Under a treatment table, a removable lid closes the bay for the electrics and carries them. Datum: base middle, centreline, floor; x runs toward the head.

- The side rails' inner faces are at y = ±155 mm, their tops at z = 220.
- It rests at z = 205.6 on a bar (x = 280 to 300, M5 threads at x = 290, y = ±110) and on a cross member (x = 580 to 610). There two rubber buffers with M6 studs screw in at x = 590, y = ±85.
- A control box of 2.8 kg, 185 x 140 x 100 mm, hangs below from four M5 screws at x = 313 and 443, y = -80 and 20.
- A 22 mm key switch with an anti-turn tab toward +y sits at x = 402, y = 80.
- The lift's linkage passes in front, its nearest corner at x = 254, z = 224. Fingers need 25 mm there.
- It is wiped with disinfectant and scuffed by shoes. Yearly need: 400.

Shoes and disinfectant would soon find a chip in paint, so I use 1.5 mm stainless steel 304, passivated and left bare. It is laser-cut with all its holes and folded twice, which needs no special tool.

The sheet is 306 mm wide, which leaves 2 mm to each rail. It lies below the rails' tops, so its sides need no lips. The two ends are open to touch, and there 18 mm lips fold down over the bar and the cross member. The inner bend radius equals the sheet's thickness.

The front edge is at x = 275, about 27 mm from the linkage's nearest corner. The rear edge at x = 613 just clears the cross member.

Between its supports the sheet spans 280 mm. With the box's 27 N in the middle it sags about 0.7 mm, so no ribs are needed. A 3.2 mm notch in the 22.3 mm hole takes the key switch's tab.

The model, in CadQuery:

```python
"""Cover. x and y run from the base's middle; z = 0 is the sheet's underside, 205.6 mm above the floor."""

import cadquery as cq

M5_HOLE = 5.5
M6_HOLE = 6.6
COVER_XS, COVER_W, COVER_T, COVER_LIP, COVER_BAR_X = (275, 613), 306, 1.5, 18, 290
BUFFERS, COVER_SCREWS, KEY_AT = [(590, -85), (590, 85)], [(COVER_BAR_X, -110), (COVER_BAR_X, 110)], (402, 80)
BOX_AT = (378, -30)
BOX_SCREWS = [(BOX_AT[0] + x, BOX_AT[1] + y) for x in (-65, 65) for y in (-50, 50)]

(x0, x1), t = COVER_XS, COVER_T
inside = (
    cq.Workplane("XY", origin=(x0 + t, 0, t - COVER_LIP))
    .box(x1 - x0 - 2 * t, COVER_W, COVER_LIP - t, centered=(False, True, False))
    .edges("|Y and >Z")
    .fillet(t)
)
cover = (
    cq.Workplane("XY", origin=(x0, 0, t - COVER_LIP))
    .box(x1 - x0, COVER_W, COVER_LIP, centered=(False, True, False))
    .edges("|Y and >Z")
    .fillet(2 * t)
    .cut(inside)
)
cover = (
    cover.faces(">Z")
    .workplane(origin=(0, 0, 0))
    .pushPoints(BUFFERS)
    .hole(M6_HOLE)
    .pushPoints(COVER_SCREWS + BOX_SCREWS)
    .hole(M5_HOLE)
    .pushPoints([KEY_AT])
    .hole(22.3)
)
# the notch keeps the key switch from turning
notch = cq.Workplane("XY", origin=(*KEY_AT, 0)).box(3.2, 12.95, t, centered=(True, False, False))

result = cover.cut(notch)
```
